A robot's bend motor drives a long shaft in the forearm through one pair of straight-toothed gears, and this is the driven one. Its mate has 38 teeth of module 2 with a 20° pressure angle, is 16 mm wide, and lies 100 mm away between centres. The shaft end measures 16.99 mm and has a key 5 mm wide and 12 mm long; it already stands in ball bearings when the gear goes on, so no force may be used. The gear turns in a greased pocket, 132 mm across and 22 mm deep, at up to 4,200 rpm with peaks of 25 N m. 300 are made each year.

With module 2 and 100 mm centres the two gears share 100 teeth, so this one has 62. It measures 128 mm over the tips and clears the pocket by 2 mm all round. The tooth force at peak is 25 N m / 62 mm = 400 N, or 25 N per mm of a 16 mm face, which matches the mate.

I leave it a plain disc: 16 mm already covers the key, and a hub would only use up the pocket's depth.

The blank is turned from 16MnCr5, hobbed and case-hardened against wear. The bore is ground afterwards to 17.00 mm, which removes its own distortion from hardening. The teeth keep theirs, and at 4,200 rpm they run at 27 m/s, too fast for teeth left as hobbed, so they are ground as well, true to the finished bore. The bore has 0.01 mm of play on the shaft, which retaining compound fills, while the key carries the torque. The keyway is 5.06 mm wide (D10): at 5.00 mm, the same as the key, the wheel might jam there instead of sliding on by hand.

The model, in CadQuery:

```python
"""A5 wheel."""

import math
import cadquery as cq

KEY_WAY = 2.3
SLIDING_KEYWAY = 5.06  # D10, in a hub that is pushed on by hand

MODULE, BACKLASH, PRESSURE = 2, 0.12, math.radians(20)
SHAFT_D = 17

TEETH, WIDTH = 62, 16
RADIUS = TEETH * MODULE / 2
EDGE = 0.4


def flank(radius, module, backlash, radii):
    """Half a tooth's angle at each radius of an involute gear."""
    base = radius * math.cos(PRESSURE)

    def involute(r):
        a = math.acos(min(1, base / r))
        return math.tan(a) - a

    return [(r, (math.pi * module / 2 - backlash) / 2 / radius + involute(radius) - involute(r)) for r in radii]


def at(r, a):
    return r * math.cos(a), r * math.sin(a)


def tooth_gap():
    """The gap between two teeth, centred on +x."""
    root, tip = RADIUS - 1.25 * MODULE, RADIUS + MODULE + 0.3
    start = max(RADIUS * math.cos(PRESSURE), root + 0.3 * MODULE)
    radii = [start + (tip - start) * k / 4 for k in range(5)]
    side = [(r, math.pi / TEETH - half) for r, half in flank(RADIUS, MODULE, BACKLASH, radii)]
    foot = side[0][1]
    upper = [at(r, a) for r, a in side]
    lower = [at(r, -a) for r, a in reversed(side)]
    return (
        cq.Workplane("XY")
        .spline(upper)
        .lineTo(*lower[0])
        .spline(lower[1:], includeCurrent=True)
        .lineTo(*at(root + 0.2 * MODULE, -foot * 0.93))
        .lineTo(*at(root, -foot * 0.4))
        .lineTo(*at(root, foot * 0.4))
        .lineTo(*at(root + 0.2 * MODULE, foot * 0.93))
        .close()
        .extrude(WIDTH)
    )


blank = (
    cq.Workplane("XY")
    .circle(RADIUS + MODULE)
    .circle(SHAFT_D / 2)
    .extrude(WIDTH)
    .faces("|Z")
    .edges()
    .chamfer(EDGE)
)

# A tooth and the keyway lie on +x.
gap = tooth_gap()
gaps = cq.Compound.makeCompound(
    [gap.rotate((0, 0, 0), (0, 0, 1), 360 * (k + 0.5) / TEETH).val() for k in range(TEETH)]
)
keyway = cq.Workplane("XY").box(
    SHAFT_D / 2 + KEY_WAY, SLIDING_KEYWAY, WIDTH, centered=(False, True, False)
)

result = blank.cut(cq.Workplane(obj=gaps)).cut(keyway)
```
